A robot's forearm hangs on the elbow axis (y, through the origin; x points to the hand, z up) and holds the wrist and its drives, 600 a year, as light as it can be. On y = −20 sits the elbow reducer (140 mm pilot, twelve M6 on 157 mm), in oil, and on y = 45 its rigidly coupled motor (110 mm pilot, four M8 on 130 mm); the joint peaks at 1,000 N m. Along z = 155 run concentric shafts, the outer one in a 30 × 42 × 7 mm bearing at x = −42, to a wrist that bolts on at x = 268 (98 mm spigot, twelve M6 on 143 mm); a motor plate at x = −113 and a 72 mm square motor at x = −58, y = 100 drive them by two belts, which must be tensioned. Customers mount 10 kg on top, and the link arm's stop lug sweeps at up to 127 mm radius where y is below −39, until at either end of the elbow's travel it must meet a lug on the forearm.

The shafts need a hollow beam, and the weight must stay low, so this is a cored sand casting in A356 with 8 mm walls. Near the wrist the beam is a 104 mm box with bevelled corners. Its modulus is about 75 cm³, so even the full 1,000 N m gives only 13 MPa.

Both elbow pilots are cut in one set-up for the rigid coupling. At the rear the beam widens into a belt case with an ear for the side motor. That motor's spigot sits in a long hole with 2 mm of slide each way, and screws through the end wall draw the belts tight. A window on top lets a finger reach both belts.

The beam's underside lies about 100 mm above the elbow axis, lower than the lug's sweep. A cove under that flank, whose roof starts 129 mm up, lets the lug pass. Four M8 threads in two cast posts, at x = −100 and 168, take the customer's equipment.

The part in build123d (millimetres):

```python
"""Forearm. The robot's axes are A1 to A6, from its foot to its hand; A3 is the elbow."""

import functools
import math
from collections import namedtuple
from build123d import *

LINK_LENGTH = 650
ELBOW_RISE = 155
LIMITS = {"A1": (-185, 185), "A2": (-60, 115), "A3": (-210, 74.5), "A4": (-350, 350), "A5": (-135, 135), "A6": (-350, 350)}
O, X, Y, Z = Vector(0, 0, 0), Vector(1, 0, 0), Vector(0, 1, 0), Vector(0, 0, 1)
ELBOW = Z * LINK_LENGTH  # in the link arm
SPINE = Z * ELBOW_RISE  # the A4 axis in the forearm
PITCH = {3: 0.5, 4: 0.7, 5: 0.8, 6: 1, 8: 1.25, 10: 1.5, 12: 1.5, 16: 1.5}  # the last two are fine
CLEAR = {3: 3.4, 4: 4.5, 5: 5.5, 6: 6.6, 8: 9, 10: 11}
BEARINGS = {"688": (8, 16, 5), "6900": (10, 22, 6), "6901": (12, 24, 6), "6902": (15, 28, 7), "6804": (20, 32, 7), "6805": (25, 37, 7)}
THIN_BEARINGS = {"6701": (12, 18, 4), "6904": (20, 37, 9), "6806": (30, 42, 7), "6906": (30, 47, 9), "6813": (65, 85, 10)}
BEARINGS |= THIN_BEARINGS
SEALS = {"Main": (50, 90, 10), "Elbow": (38, 72, 10), "Wrist": (100, 120, 10), "Flange": (78, 86, 5),  # lip seals: shaft, bore, width
         "Bevel": (15, 24, 7), "Cross": (25, 35, 7), "Hollow": (30, 40, 7), "Inner": (12, 18, 3)}
DRILL_POINT = 118
DRAFT = 1.2
PLUG_THREAD = (8, 1, 8)
LEAD = 0.5
PIN_PLAY = 0.02
SPIGOT_FIT = 0.02  # the middle of h7 under a bought drive's spigot, and of H7 over its seat
Holes = namedtuple("Holes", "name way spots d depth kind through sink fine", defaults=("drill", False, None, None))
Seat = namedtuple("Seat", "name way at d depth lead", defaults=(0,))
Groove = namedtuple("Groove", "name way at d width")
Pocket = namedtuple("Pocket", "name way at along length width radius depth")


def plane(at, way, along=None):
    return Plane(at, x_dir=along or (X if abs(way.X) < 0.01 else Y if abs(way.Y) < 0.01 else Z), z_dir=way)


def stand(at, way, along=None):
    return plane(at, way, along).location


def polar(radius, degrees):
    return radius * math.cos(math.radians(degrees)), radius * math.sin(math.radians(degrees))


def spaced(count, start=0):
    return tuple(start + 360 * k / count for k in range(count))


def ring(at, way, d, angles):
    """Points on a pitch circle."""
    return [plane(at, way).from_local_coords(polar(d / 2, a)) for a in angles]


def spin(points, at=O, way=Z, mode=Mode.ADD):
    """Revolves an outline of (radius, height) or (radius, height, corner radius)."""
    p = plane(at, way)
    revolve(Plane(at, x_dir=p.x_dir, z_dir=-p.y_dir) * outline(points), Axis(at, way), mode=mode)


def outline(points):
    """A polygon; a third number rounds its corner."""
    area = sum(a[0] * b[1] - a[1] * b[0] for a, b in zip(points, [*points[1:], points[0]]))
    shape = Face(Wire.make_polygon([p[:2] for p in (points if area > 0 else points[::-1])]))
    for p in points:
        if len(p) > 2:
            shape = shape.fillet_2d(p[2], [shape.vertices().sort_by_distance((*p[:2], 0))[0]])
    return shape


def oblong(x0, x1, y0, y1, radius=0):
    return outline([(x, y, radius)[:3 if radius else 2] for x, y in ((x0, y0), (x1, y0), (x1, y1), (x0, y1))])


def sector(inner, outer, start, end):
    """Part of a ring, between two angles."""
    with BuildSketch(mode=Mode.PRIVATE) as shape:
        with BuildLine():
            for r in (inner, outer):
                CenterArc((0, 0), r, start, end - start)
            for a in (start, end):
                Line(polar(inner, a), polar(outer, a))
        make_face()
    return shape.face()


def slab(sketch, way, start, end, mode=Mode.ADD, taper=0):
    """Extrudes a sketch of (y, z) along X, of (x, z) along Y or of (x, y) along Z."""
    base = Plane.YZ if way == X else Plane.XZ if way == Y else Plane.XY
    faces = (Pos(way * start) * (base * sketch)).faces()
    extrude(faces, abs(end - start), dir=way * math.copysign(1, end - start), mode=mode, taper=taper)


def lean(depth):
    """How far a cast wall leans over this depth."""
    return round(abs(depth) * math.tan(math.radians(DRAFT)), 1)


def recess(sketch, way, floor, top, radius, taper=0):
    """Cuts a cast pocket with a fillet round its floor."""
    with BuildPart(mode=Mode.PRIVATE) as room:
        slab(sketch, way, top, floor, taper=taper)
        fillet([e for e in room.edges() if abs(e.center().dot(way) - floor) < 0.01], radius)
    add(room.part, mode=Mode.SUBTRACT)


def rod(at, way, d, length):
    return Solid.make_cylinder(d / 2, length, plane(at, way))


def pitch_of(holes):
    return holes.fine or PITCH[holes.d]


def drilled_depth(holes):
    """How deep the full diameter of the drill goes."""
    return holes.depth + (0 if holes.through or holes.kind == "drill" else 3 * pitch_of(holes) if holes.kind == "tap" else 1.5)


def cutters(f):
    """The room that a machined feature takes."""
    def about_z(points):
        return Solid.revolve(Plane.XZ * outline(points), 360, Axis.Z)

    if isinstance(f, Holes):
        r, deep = f.d / 2, drilled_depth(f)
        core = r - pitch_of(f) / 2 if f.kind == "tap" else r
        points = [(0, 1), (f.sink[0] / 2, 1), (f.sink[0] / 2, -f.sink[1]), (r, -f.sink[1])] if f.sink else [(0, 1), (r, 1)]
        if f.through:
            points += [(r, -deep), (0, -deep)]
        else:
            points += [(r, -f.depth), (core, -f.depth)] * (core < r) + [(core, -deep), (0, -deep - core / math.tan(math.radians(DRILL_POINT / 2)))]
        return [stand(p, f.way) * about_z(points) for p in f.spots]
    if isinstance(f, Seat):
        r = f.d / 2
        mouth = [(r + f.lead, 0), (r, -f.lead)] if f.lead else [(r, 0)]
        return [stand(f.at, f.way) * about_z([(0, 0), *mouth, (r, -f.depth), (0, -f.depth)])]
    if isinstance(f, Groove):
        return [rod(f.at, -f.way, f.d, f.width)]
    if isinstance(f, Pocket):
        with BuildSketch(mode=Mode.PRIVATE) as shape:
            SlotOverall(f.length, f.width) if 2 * f.radius >= f.width else RectangleRounded(f.length, f.width, f.radius)
        return [stand(f.at, f.way, f.along) * Solid.extrude(shape.face(), -Z * f.depth)]
    with BuildSketch(Plane.XY.offset(1), mode=Mode.PRIVATE) as mouth:
        SlotCenterToCenter(f.length, 2 * (f.depth + 1))
    return [stand(f.at, f.way, f.along) * Solid.extrude_taper(mouth.sketch.face(), -Z * (f.depth + 0.95), 45)]


def machine(features):
    if features:
        add([c for f in features for c in cutters(f)], mode=Mode.SUBTRACT)


def pilot_seat(d):
    return d + SPIGOT_FIT


Motor = namedtuple("Motor", "side flat length pilot circle screw flange shaft shaft_length key cap sockets")
ELBOW_MOTOR = Motor(116, 62, 185, 110, 130, 8, 11, 24, 50, 8, 30, ((17, 165), (-17, 160)))
WRIST_MOTOR = Motor(72, 52, 192, 60, 75, 5, 8, 11, 23, 4, 0, ((-8, 170), (8, 110)))
Reducer = namedtuple("Reducer", "pilot pilot_length flange flange_length body body_length core output length "
                                "case_circle case_angles case_screw out_circle out_angles out_screw bore key input_end")
ELBOW_GEAR = Reducer(140, 8, 172, 15, 140, 45, 116, 128, 85, 157, spaced(12, 15), 6, 110, spaced(12), 10, 19, 6, 42)
GAUGE_SPAN, GAUGE_PILOT = 32, 10  # a gauge holder's screws; the reamed hole that locates its sleeve
CLAMP_PLATE_T = 6
CLIP_REACH = 17
ELBOW_SEAL = SEALS["Elbow"]
OVERRUN = 1.5  # degrees past the working range, where the buffers of A1 to A3 begin to bear
ELBOW_DEPTH = 65
SEAL_DEPTH = 16
CHAMBER_WALL = 21


def pair(at, along, span):
    return [at + along * span / 2, at - along * span / 2]


def gauge_holes(at, way, along, wall):
    return [Holes("gauge sleeve", way, [at], GAUGE_PILOT, wall, "ream", True), Holes("gauge holder", way, pair(at, along, GAUGE_SPAN), 4, 8, "tap")]


def clip_hole(at, way, across):
    return Holes("cable clip", way, [at + across * CLIP_REACH], 5, 14, "tap", True)


def plug_holes(name, way, spots, wall):
    return Holes(name, way, spots, PLUG_THREAD[0], wall, "tap", True, fine=PLUG_THREAD[1])


def oil_spots(axis, at, way, m):
    """A2 is filled at the side and drained below; A3 is turned until one plug is low."""
    return ring(at, way, m.side + 16, [0, 90 if axis == "A2" else 180])


def gear_chamber(axis, at, way, m, g, seal, depth):
    """Seats of a main axis: motor on one face, reducer on the other, shaft seal between. The passage lets a cutter through, so that both pilots are cut in one set-up"""
    back = at - way * depth
    return [Seat(f"{axis} motor pilot", way, at, pilot_seat(m.pilot), 4, LEAD),
            Seat(f"{axis} shaft seal", way, at - way * 4, seal[1], SEAL_DEPTH - 4, 1),
            Seat(f"{axis} shaft passage", -way, at - way * CHAMBER_WALL, seal[1] - 6, CHAMBER_WALL - SEAL_DEPTH + 5),
            Holes(f"{axis} motor screws", way, ring(at, way, m.circle, spaced(4, 45)), m.screw, m.screw + 8, "tap"),
            plug_holes(f"{axis} oil plugs", way, oil_spots(axis, at, way, m), 29),
            Seat(f"{axis} reducer pilot", -way, back, pilot_seat(g.pilot), g.pilot_length + 1, 1),
            Holes(f"{axis} reducer screws", -way, ring(back, -way, g.case_circle, g.case_angles), g.case_screw, 3 * g.case_screw, "tap")]


WALL = 8
Stop = namedtuple("Stop", "centre radius tips buffer")  # the angles of the blocks' free faces; a block's size: radial, axial, thickness
A3_STOP = Stop(ELBOW - Y * 54, 106, (-108.5, -59), (34, 27, 32))
A3_MOTOR = Y * 45
A3_STOP_R = 109
RING_Y = (-35, 3)
STOP_LUG, STOP_LUG_Y = (A3_STOP.tips[1] + LIMITS["A3"][1] + OVERRUN, A3_STOP.tips[0] + LIMITS["A3"][0] - OVERRUN + 360), -65  # on the forearm, in degrees about A3
A3_GAUGE = (Vector(0, -15, -A3_STOP_R), Y, X)
ClampPlate = namedtuple("ClampPlate", "seat screws corners")
FOREARM_ROWS = [(-113, 47, 100, 232, 10), (-50, 50, 98, 231, 16), (90, 53, 97, 220, 22), (258, 52, 103, 207, 23)]  # x, half width, bottom, top, bevel
REAR_FACE = FOREARM_ROWS[0][0]
EAR_FACE = -58
EAR_HALF = 48
BELT_SPAN, TAKE_UP = 100, 2  # from the drive shafts to the two side motors, which slide so far each way to tension their belts
A4_BEARING, TUBE_WALL, SNAP_GROOVE = -42, (-46, -30), (43.2, 1.6)  # the A4 tube's rear bearing, its wall and its snap ring's groove
WRIST_JOINT, WRIST_FLANGE_T, BARREL_D, WRIST_CIRCLE, WRIST_SPIGOT = 268, 12, 158, 143, 98
POSTS_X, POST_TOP, POST_SPAN = (-100, 168), 240, 66
PLATE_SCREWS = [Vector(REAR_FACE, y, ELBOW_RISE + z) for y in (-26, 50, 126) for z in (-41.5, 41.5)]
PLATE_DOWELS = [Vector(REAR_FACE, y, ELBOW_RISE + z) for y, z in ((-8, -41.5), (108, -41.5))]  # they centre the A6 motor on its shaft
POST_SPOTS = [p for x in POSTS_X for p in pair(Vector(x, 0, POST_TOP), Y, POST_SPAN)]
A4_MOTOR = SPINE + X * EAR_FACE + Y * BELT_SPAN
UNDERSIDE, EAR_ROOT = -Z.rotate(Axis.X, DRAFT), 61  # of the ear
COVE_Z, COVE_FALLS, COVE_SLOPE, COVE_R = 129, (-4, 2.5), 25, 10  # the ring's face runs up into a cove under the beam's flank: its height over A3, and the degrees by which it falls to rear and front
ARM_BOSS, ARM_BOSS_X = Vector(124, 62, 103), (100, 182)
ARM_PLATE = ClampPlate((X.rotate(Axis.Y, -56) * 104 + Y * (ARM_BOSS.Y + CLAMP_PLATE_T), Y, X.rotate(Axis.Y, -30)),
                       Holes("plate screws", -Y, pair(ARM_BOSS, X, 20), CLEAR[6], CLAMP_PLATE_T, through=True), [(32, 60), (91, 94), (143, 94), (143, 112), (80, 112), (22, 78)])
NUT_PLATE, TENSION_SPAN = (64, 6, 57, 6), 40  # side, corner, hole, thickness
EAR_END, NUT_PLATES_X = BELT_SPAN + 42, {"A4": EAR_FACE - 10 - NUT_PLATE[3], "A5": REAR_FACE}
TENSION_SCREWS = {axis: pair(SPINE + Vector(x + NUT_PLATE[3] / 2, EAR_END), Z, TENSION_SPAN) for axis, x in NUT_PLATES_X.items()}
EAR_CLIP = (Vector(EAR_FACE - 16, 72, ELBOW_RISE - EAR_HALF - lean(EAR_END - 72)), UNDERSIDE, X.cross(UNDERSIDE))
HATCH = SPINE + Vector(-88, 96, EAR_HALF)
HATCH_SIZE = (78, 48, 2)
HATCH_SPAN = 66
WRIST_DOWEL = 90


def sliding_motor_seat(axis, at, wall):
    """A long hole guides the motor's spigot; its screws pass through wide holes into a nut plate"""
    m = WRIST_MOTOR
    return [Pocket(f"{axis} motor slot", -X, at, Y, m.pilot + 0.1 + 2 * TAKE_UP, m.pilot + 0.1, m.pilot / 2 + 0.05, wall),
            Holes(f"{axis} motor screws", -X, ring(at, X, m.circle, spaced(4, 45)), m.screw + 2 * TAKE_UP, wall, through=True)]


FOREARM_FEATURES = [
    Seat("A3 reducer flange", -Y, Y * RING_Y[0], 176, 15),
    *gear_chamber("A3", A3_MOTOR, Y, ELBOW_MOTOR, ELBOW_GEAR, ELBOW_SEAL, ELBOW_DEPTH),
    Holes("range limiters", -Y, ring(Y * RING_Y[0], -Y, 2 * A3_STOP_R, (54, 84, 114)), 15, 16),
    Holes("rear range limiters", -Y, ring(Y * RING_Y[0], -Y, 2 * A3_STOP_R, (144, 174, 204)), 15, RING_Y[1] - RING_Y[0], through=True),
    Pocket("gauge seat", Y, Vector(0, RING_Y[1], -A3_STOP_R - 8), X, 56, 42, 6, RING_Y[1] - A3_GAUGE[0].Y),
    *gauge_holes(*A3_GAUGE, 20),
    Seat("wrist spigot", X, SPINE + X * WRIST_JOINT, WRIST_SPIGOT, 5, 1),
    Holes("wrist screws", X, ring(SPINE + X * WRIST_JOINT, X, WRIST_CIRCLE, spaced(12, 15)), CLEAR[6], WRIST_FLANGE_T, through=True),
    Seat("A4 tube bearing", -X, SPINE + X * TUBE_WALL[0], BEARINGS["6806"][1], A4_BEARING + 7 - TUBE_WALL[0], LEAD),
    Groove("snap ring", -X, SPINE + X * (A4_BEARING - SNAP_GROOVE[1]), *SNAP_GROOVE),
    Seat("A4 tube passage", -X, SPINE + X * (A4_BEARING + 7), 39, TUBE_WALL[1] - A4_BEARING - 7),
    *sliding_motor_seat("A4", A4_MOTOR - X * 10, 10),
    Pocket("A4 nut plate's seat", -X, A4_MOTOR - X * 14, Y, NUT_PLATE[0] + 2 * TAKE_UP + 1, NUT_PLATE[0] + 2, 6.5, 4),
    Holes("tension screws", Y, [p for spots in TENSION_SCREWS.values() for p in spots], CLEAR[3], 8, through=True, sink=(8, 1)),
    Pocket("hatch seat", Z, HATCH + Vector(-2, 0, 2), Y, HATCH_SIZE[0] + 2, HATCH_SIZE[1] + 6, 6.5, HATCH_SIZE[2] + 2),
    Pocket("belt window", Z, HATCH - Z * HATCH_SIZE[2], Y, 54, 36, 8.5, 13),
    Holes("hatch screws", Z, pair(HATCH - Z * HATCH_SIZE[2], Y, HATCH_SPAN), 4, 12, "tap", True),
    Holes("wrist dowel", X, ring(SPINE + X * WRIST_JOINT, X, WRIST_CIRCLE, [WRIST_DOWEL]), 5 + PIN_PLAY, WRIST_FLANGE_T, "ream", True),
    Holes("motor plate dowels", -X, PLATE_DOWELS, 5, 11, "ream"),
    Holes("motor plate screws", -X, PLATE_SCREWS, 5, 12, "tap"),
    Holes("load posts", Z, POST_SPOTS, 8, 14, "tap"),
    Holes("clamp plate", Y, ARM_PLATE.screws.spots, 6, 18, "tap"), clip_hole(*EAR_CLIP)._replace(depth=16)]


def forearm_section(row, inset):
    _, half, bottom, top, bevel = row
    y, z0, z1, b = half - inset, bottom + inset, top - inset, bevel - inset / 4
    right = [(*p, 12 - inset / 2) for p in ((y - b, z0), (y, z0 + b), (y, z1 - b), (y - b, z1))]
    return outline([(0, z0 - lean(y - b)), *right, (0, z1 + lean(y - b)), *[(-u, v, r) for u, v, r in right[::-1]]])


def cove_section(inset):
    y, reach = RING_Y[0] + inset, 40
    return outline([(y, -100), (y, 0, COVE_R + inset), (y - reach, reach * math.tan(math.radians(COVE_SLOPE))), (y - reach, -100)])


def cove(inset):
    """The room under the beam's flank, in which the link arm's lug passes."""
    with BuildPart(mode=Mode.PRIVATE) as room:
        for fall, mode in zip(COVE_FALLS, (Mode.ADD, Mode.INTERSECT)):
            extrude(Pos(0, 0, COVE_Z + 0.6 * inset) * Rot(0, fall, 0) * (Plane.YZ * cove_section(inset)), 300, both=True, mode=mode)
    return room.part


def forearm_beam(inset):
    return Solid.make_loft([(Plane.YZ.offset(row[0]) * forearm_section(row, inset)).outer_wire() for row in FOREARM_ROWS]) - cove(inset)


def ear_outline():
    root = EAR_HALF + lean(EAR_END)
    return Pos(0, ELBOW_RISE) * outline([(0, -root), (EAR_END, -EAR_HALF, 12), (EAR_END, EAR_HALF, 12), (0, root)])


@functools.cache
def forearm_casting():
    flange = WRIST_JOINT - WRIST_FLANGE_T
    with BuildPart() as room:
        add(forearm_beam(WALL))
        slab(oblong(-130, TUBE_WALL[1], 0, 300), Y, -80, 80, Mode.SUBTRACT)
        spin([(0, -80), (122, -80), (122, 5), (100, 30), (0, 30)], O, Y, Mode.SUBTRACT)
        add(rod(SPINE + X * (flange - 10), X, 78, 30))
        slab(oblong(POSTS_X[1] - 10, POSTS_X[1] + 10, 200, 250), Y, -60, 60, Mode.SUBTRACT)
    with BuildPart() as boss:
        _, y, z = ARM_BOSS
        slab(oblong(*ARM_BOSS_X, 80, 140), Y, 0, y, taper=DRAFT)
        slab(outline([(0, z - 10 - lean(y)), (y, z - 10, 2), (y, z + 10, 4), (48, 130), (0, 130)]), X, 0, flange, Mode.INTERSECT)
    with BuildPart() as ear:
        slab(ear_outline(), X, REAR_FACE, 0)
        slab(outline([(EAR_FACE + 4 + lean(EAR_ROOT), 0), (EAR_FACE + 4, EAR_ROOT), (EAR_FACE, EAR_ROOT), (EAR_FACE, EAR_END), (0, EAR_END), (0, 0)]), Z, 0, 300, Mode.SUBTRACT)
    with BuildPart() as forearm:
        add(forearm_beam(0))
        spin([(0, RING_Y[0]), (122, RING_Y[0], 2), (123, RING_Y[1], 3), (92.5, RING_Y[1], 3), (91, 26, 4), (82, 26, 3), (80, A3_MOTOR.Y), (0, A3_MOTOR.Y)], O, Y)
        slab(outline([(-112, 40), (60, 40), (100, 66), (108, 92, 12), (150, 104), (-112, 112)]), Y, 0, RING_Y[0], taper=DRAFT)
        slab(oblong(-28, 28, 80, 104), Y, 0, 22, taper=DRAFT)  # a web fills the narrow gap between hub and beam
        add(ear.part)
        spin([(0, flange - 14), (52, flange - 14), (65, flange), (BARREL_D / 2, flange, 2), (BARREL_D / 2, WRIST_JOINT), (0, WRIST_JOINT)], SPINE, X)
        for x in POSTS_X:
            end = POST_SPAN / 2 + 11
            half = [(11, -end, 10.5), (11 + lean(end), 0), (11, end, 10.5)]
            slab(Pos(x, 0) * outline([*half, *[(-u, -v, *r) for u, v, *r in half]]), Z, 190, POST_TOP)
        for way in (-Y, Z):
            spin([(0, 160), (4, 160, 2), (10, flange), (0, flange)], SPINE + way * 52, X)
        slab(sector(91, 124, *STOP_LUG), Y, STOP_LUG_Y, 0, taper=-DRAFT)
        slab(oblong(-25, 25, -135, -110, 4), Y, 0, RING_Y[0], taper=DRAFT)  # the gauge's pad
        add(boss.part)
        add(room.part, mode=Mode.SUBTRACT)
        spin([(0, -CHAMBER_WALL), (52, -CHAMBER_WALL, 5), (57, -28), (67, -28), (68.5, -85), (0, -85)], A3_MOTOR, Y, Mode.SUBTRACT)
        recess(Pos(0, ELBOW_RISE) * outline([(-37, -35, 24), (BELT_SPAN + 36, -35, 8), (BELT_SPAN + 36, 35, 8), (-37, 35, 8)]), X, EAR_FACE - 12, REAR_FACE, 2)
        add(rod(SPINE + X * TUBE_WALL[0], -X, 62, 30), mode=Mode.SUBTRACT)
        slab(oblong(-18, 36, ELBOW_RISE + 43, ELBOW_RISE + 62, 8), X, REAR_FACE, EAR_FACE, Mode.SUBTRACT)
    return forearm.part


with BuildPart() as forearm:
    add(forearm_casting())
    machine(FOREARM_FEATURES)

result = forearm.part
```
